- Closes the rear of a small robot joint over its electronics, and comes off for service.
- Datum: the point where the joint's axis meets the housing's rear face. That face is tilted 9 degrees; the housing is about 80 across.
- Screw points: three M2.5 threads on a 68 circle, square to the board, not to the tilted face. They are evenly spaced, one at the face's highest point, and run through into the joint.
- Circuit board: 60 across, top at 9.1, with parts up to 4.5 high on it.
- A foam gasket, 1.5 thick, lies on the rear face and should be squeezed to 1.
- A white marking disc, 56 × 2, is to sit flush in the end.
- Oil, dust, drips and light knocks.
- 180 a year, as three go into each robot.

The tilted seam makes every section of the wall a different height, with screw wells inside. Printed in PA12 powder, that costs nothing extra and needs no tool; paint closes the surface.

The wall is 2.5, but only 0.8 is left outside each screw well, just below the end's chamfer; PA12 powder still prints that. The end carries a recess 58 across and 2 deep for the disc, and only 1.5 of roof under it. This keeps the cap to 18.5 above the datum and still clears the tallest part on the board by 1.4.

Foam alone would let the screws pull the cap down unevenly. So the rim stops 1 mm above the housing, and three small feet round the screws reach down to it. They set the gasket's squeeze as long as the screws are held to 0.06 N m. The screws are greased by their sealing compound, so at a nut factor of 0.12 that is about 200 N a screw, or 16 MPa on a foot's 12 mm². The 0.7 N m usual for a steel M2.5 screw would put 190 MPa on it and crush it.

The screw heads sit in wells 5.1 across, on seats 6 above the housing. The screws run parallel to the joint's axis, so a straight key reaches all three from behind.

The gasket doesn't seal the screws. Drips or oil that stand in a well can creep past the head and down the thread into the joint, and nothing stops them at a dry screw. So each screw goes in with a thin coat of soft, oil-proof sealing compound under its head and on its thread, renewed whenever the cap comes off. It never hardens, so the screws still come out with a plain key.

The model, in build123d:

```python
"""Wrist cap. The origin is the joint's centre; the datum on the housing's rear face lies at z = 35.5. z points out of the rear, and the face rises toward +x."""

import math
from types import SimpleNamespace
from build123d import *

ARM_Y, SHOULDER_Z = -154, 721
FOOT_Z = 601
UPPER_ARM = 360
FOREARM = 310
ELBOW_ANGLE, WRIST_1_ANGLE, WRIST_2_ANGLE, ROLL_ANGLE = 29, -25, -109, 5
ELBOW_REACH = 85
CAP_GAP = 1
DISC_T = 2
CAP_T = 2.5
CAP_ROOF = 1.5  # under the cap's disc, clear of the board's inductor and sockets
LARGE = SimpleNamespace(
    ring=105, belly=113, blend=8, face=-73, mouth=-60, branch=58, rear=50, slant=8, top=71, top_d=98, disc=82, ring_screw=4, ring_screws=16, ring_screw_z=5.5, cap_pcd=94, cap_screw=3,
    wall=4.5, spigot=90, spigot_bore=72, cup=10, pin=3, waist=78, waist_bore=70, rear_bore=86, rear_ring=9, cap_seat=8,  # housing and links
    mouth_bore=101, seat=-43, seat_ring=10, body=87, body_bore=66, flange=100.4, flange_pcd=92, flange_screw=3, flange_screws=12, flange_sunk=3.2, clamp_t=3, clamp_step=4.5,  # carrier
    roller=(50, 80, 13), roller_z=-53.5, roller_pcd=64.3, roller_d=4.9, web=96, web_z=-57, out_bore=24, out_pcd=40, out_screw=6, dowel=4, dowels=2, dowel_pcd=33,  # output
    gear=85, gear_z=-16, gear_w=10, gear_pcd=75, gear_hole=4.5, flex=63, flex_t=0.8, cam_hub=35, cam_hub_l=5.2,  # strain wave cup set 25
    boss=40, boss_z=-37.8, boss_t=5.3, boss_bore=20, boss_pcd=30, boss_screw=6, boss_screws=8,  # its flexspline's boss
    stator=69, stack_l=26, winding=5, stator_bore=51, rotor_bore=40, rim=2, lead_r=32.5, lead_angles=(169, 180, 191), motor_ways=10,  # motor
    can_end=36.5, pilot=2, tie_pcd=75, tie_screw=4, tie_hole=4.3, shield_end=40.5, nose=27, clip=(25.6, 4.6, 3.1), bore=18, bearing=(30, 42, 7), tube_bearing=(17, 23, 4), tube_bore=14, tube_pitch=1,
    brake=60, brake_l=14, brake_pcd=54, small_screw=3, standoff=20, board=84, bus_ways=4,
    lengths=dict(ring=16, cap=16, flange=20, out=20, boss=16, tie=65, brake=16, board=6, dowel=30))  # screws and pins
WRIST = SimpleNamespace(
    ring=76, belly=80, blend=6, face=-64, mouth=-53.5, branch=42, rear=35.5, slant=9, top=54, top_d=69, disc=56, ring_screw=3, ring_screws=12, ring_screw_z=4.25, cap_pcd=68, cap_screw=2.5,
    wall=4, spigot=64, spigot_bore=49, cup=8, pin=2.5, waist=66, waist_bore=58, rear_bore=62, rear_ring=8, cap_seat=5,  # housing and links
    mouth_bore=72.5, seat=-37.5, seat_ring=8, body=62, body_bore=45, flange=72, flange_pcd=66.5, flange_screw=2.5, flange_screws=8, flange_sunk=0, clamp_t=2.5, clamp_step=2.5,  # carrier
    roller=(30, 55, 10), roller_z=-45.5, roller_pcd=42.1, roller_d=3.8, web=68, web_z=-51, out_bore=14, out_pcd=22, out_screw=4, dowel=3, dowels=1, dowel_pcd=22,  # output
    gear=60, gear_z=-11.6, gear_w=6.5, gear_pcd=54, gear_hole=3.5, flex=43, flex_t=0.5, cam_hub=25, cam_hub_l=4.6,  # strain wave cup set 17
    boss=27.2, boss_z=-33, boss_t=3.6, boss_bore=11, boss_pcd=19, boss_screw=5, boss_screws=6,  # its flexspline's boss
    stator=50, stack_l=14, winding=4, stator_bore=35, rotor_bore=26, rim=1.6, lead_r=23, lead_angles=(180,), motor_ways=4,  # motor
    can_end=23, pilot=1.5, tie_pcd=54.5, tie_screw=2.5, tie_hole=2.7, shield_end=27, nose=18, clip=(17, 3.9, 2.4), bore=11, bearing=(25, 32, 4), tube_bearing=(10, 15, 4), tube_bore=7.5, tube_pitch=0.75,
    brake=42, brake_l=10.5, brake_pcd=37, small_screw=2.5, standoff=16, board=60, bus_ways=2,
    lengths=dict(ring=12, cap=12, flange=16, out=20, boss=12, tie=45, brake=12, board=6, dowel=20))  # screws and pin
ROLLER_PILOT = 3
CLAMP_GAP = 0.2
CLAMP_DRAW = 0.1
STACK_Z = 2.5
WALL_GAP = 1
SHAFT_SEAL = (3.5, 4)
CODE_THREAD = 4
CODE_GAP = 1.3  # from the rings to the board: 0.9 of chip and 0.4 of air
CLEAR = {2.5: 2.9, 3: 3.4, 4: 4.5, 5: 5.5, 6: 6.6, 8: 9, 10: 11}
HEAD = {2.5: 4.5, 3: 5.5, 4: 7, 5: 8.5, 6: 10, 8: 13, 10: 16}
UP = (0, 0, 1)
STAND = (Align.CENTER, Align.CENTER, Align.MIN)
HANG = (Align.CENTER, Align.CENTER, Align.MAX)


def outline(points, plane=Plane.XY):
    """A face through (u, v) points. A third number rounds that corner, or chamfers it if negative."""
    if sum(a[0] * b[1] - a[1] * b[0] for a, b in zip(points, points[1:] + points[:1])) < 0:
        points = points[::-1]
    with BuildSketch(plane) as sketch:
        with BuildLine():
            Polyline([p[:2] for p in points], close=True)
        make_face()
        for u, v, *size in points:
            if size and size[0]:
                corner = sketch.vertices().sort_by_distance((u, v, 0))[0]
                fillet(corner, size[0]) if size[0] > 0 else chamfer(corner, -size[0])
    return sketch.sketch


def profile(points):
    """Half section of a round piece through (diameter, z) points."""
    return outline([(d / 2, *rest) for d, *rest in points], Plane.XZ)


def polar(r, angle, z=0):
    return (r * math.cos(math.radians(angle)), r * math.sin(math.radians(angle)), z)


def circle_of(pcd, count, z=0, start=0):
    return [polar(pcd / 2, start + 360 * k / count, z) for k in range(count)]


ABOUT_TURN = Rot(0, 0, 180)


def branch_of(j, reach=None):
    """The shoulder of a housing's branch; z points out along its spigot."""
    return Plane((reach or j.branch, 0, 0), x_dir=UP, z_dir=(1, 0, 0)).location


def rear_of(j, above=0):
    """The slanted seam between housing and cap."""
    slant = math.radians(j.slant)
    return Plane((0, 0, j.rear), x_dir=(math.cos(slant), 0, math.sin(slant)), z_dir=(-math.sin(slant), 0, math.cos(slant))).offset(above)


def cap_spots(j, above=0):
    return [(x, y, j.rear + x * math.tan(math.radians(j.slant)) + above) for x, y, _ in circle_of(j.cap_pcd, 3)]


def cap_profile(j, wall=0):
    base, shoulder = j.rear - j.belly / 2 * math.tan(math.radians(j.slant)), j.top - (DISC_T + CAP_ROOF if wall else 0)
    return [(0, base - 2), (j.belly - 0.5 - 2 * wall, base - 2), (j.belly - 2 - 2 * wall, j.top - 13, 30), (j.top_d + 5 - 2 * wall, shoulder, 1.5 if wall else -2.5), (0, shoulder)]


def cap_foot(j):
    return CLEAR[j.cap_screw] + 2


UPPER_TUBE, FOREARM_TUBE = UPPER_ARM - 2 * LARGE.branch, FOREARM - ELBOW_REACH - WRIST.branch


def far_cup(j, length):
    """The forearm's faces the other way round."""
    return Pos(0, 0, length) * Rot(180, 0, 180 * (j is WRIST))


ELBOW_IN, ELBOW_OUT = ELBOW_ENDS = Pos(0, 0, LARGE.branch), branch_of(LARGE, ELBOW_REACH)
FOOT_H = SHOULDER_Z + LARGE.face - FOOT_Z
for size in (LARGE, WRIST):
    size.roller_top, size.hub_z = size.roller_z + size.roller[2], size.roller_z + ROLLER_PILOT + CLAMP_GAP
    size.flange_z = size.roller_z + size.clamp_step + CLAMP_DRAW
    size.boss_top, size.gear_top, size.stack_top = size.boss_z + size.boss_t, size.gear_z + size.gear_w, STACK_Z + size.stack_l
    size.wall_z, size.seal_d = size.gear_top + WALL_GAP, size.cam_hub + 2 * SHAFT_SEAL[0]
    size.nose_z, size.cam_z, size.cam_top = size.gear_z - 3, size.gear_z + 0.5, size.gear_top + size.cam_hub_l
    size.bearing_z, size.brake_top, size.board_z = size.shield_end - size.bearing[2], size.shield_end + size.brake_l, size.shield_end + size.standoff
    size.code_top = size.board_z - CODE_GAP
    size.tube_end = size.code_top - 1
    size.tube_bearing_z = size.tube_end - CODE_THREAD - 2 - size.tube_bearing[2]


def cupped_on(spigot, j):
    """A joint's output, with its cup on that spigot."""
    return spigot * Pos(0, 0, -j.face)


def housed_in(cup, j):
    """A joint's housing, with its branch in that cup."""
    return cup * branch_of(j).inverse()


FOOT_AT = Pos(0, ARM_Y, FOOT_Z)
OUT_1 = cupped_on(FOOT_AT * Pos(0, 0, FOOT_H), LARGE)
JOINT_1 = OUT_1 * ABOUT_TURN
OUT_2 = cupped_on(JOINT_1 * branch_of(LARGE), LARGE)
JOINT_2 = OUT_2 * Rot(0, 0, 90)
UPPER_AT = JOINT_2 * branch_of(LARGE)
JOINT_3 = housed_in(UPPER_AT * far_cup(LARGE, UPPER_TUBE), LARGE)
OUT_3 = JOINT_3 * Rot(0, 0, ELBOW_ANGLE)
ELBOW_AT = OUT_3 * Pos(0, 0, LARGE.face) * ELBOW_IN.inverse()
FOREARM_AT = ELBOW_AT * ELBOW_OUT
JOINT_4 = housed_in(FOREARM_AT * far_cup(WRIST, FOREARM_TUBE), WRIST)
OUT_4 = JOINT_4 * Rot(0, 0, WRIST_1_ANGLE)
JOINT_5 = housed_in(OUT_4 * Pos(0, 0, WRIST.face), WRIST)
OUT_5 = JOINT_5 * Rot(0, 0, WRIST_2_ANGLE)
JOINT_6 = housed_in(OUT_5 * Pos(0, 0, WRIST.face), WRIST)
OUT_6 = JOINT_6 * Rot(0, 0, ROLL_ANGLE)
LARGE.joints, LARGE.outputs = [JOINT_1, JOINT_2, JOINT_3], [OUT_1, OUT_2, OUT_3]
WRIST.joints, WRIST.outputs = [JOINT_4, JOINT_5, JOINT_6], [OUT_4, OUT_5, OUT_6]
LARGE.cups = [at * Pos(0, 0, LARGE.face) for at in LARGE.outputs] + [UPPER_AT, UPPER_AT * far_cup(LARGE, UPPER_TUBE), FOREARM_AT]
WRIST.cups = [at * Pos(0, 0, WRIST.face) for at in WRIST.outputs] + [FOREARM_AT * far_cup(WRIST, FOREARM_TUBE)]
j = WRIST

boss, seat = HEAD[j.cap_screw] / 2 + 1.3, CAP_GAP + j.cap_seat
with BuildPart() as room:
    revolve(profile(cap_profile(j, CAP_T)), Axis.Z)
    with Locations(*circle_of(j.cap_pcd, 3)):
        Cylinder(boss, j.top, align=STAND, mode=Mode.SUBTRACT)
with BuildPart() as cap:
    revolve(profile(cap_profile(j)), Axis.Z)
    add(room.part, mode=Mode.SUBTRACT)
    split(bisect_by=rear_of(j, CAP_GAP))
    with Locations(*cap_spots(j)):  # feet that stop on the housing
        Cylinder(cap_foot(j) / 2, 4 * CAP_GAP)
    split(bisect_by=rear_of(j))
    with Locations((0, 0, j.top - DISC_T)):
        Cylinder(j.disc / 2 + 1, DISC_T, align=STAND, mode=Mode.SUBTRACT)
    with Locations(*cap_spots(j, seat)):  # wells and holes for the screws, which go in with sealing compound
        Cylinder(HEAD[j.cap_screw] / 2 + 0.3, j.top, align=STAND, mode=Mode.SUBTRACT)
        Cylinder(CLEAR[j.cap_screw] / 2, 2 * seat, align=HANG, mode=Mode.SUBTRACT)

result = cap.part
```
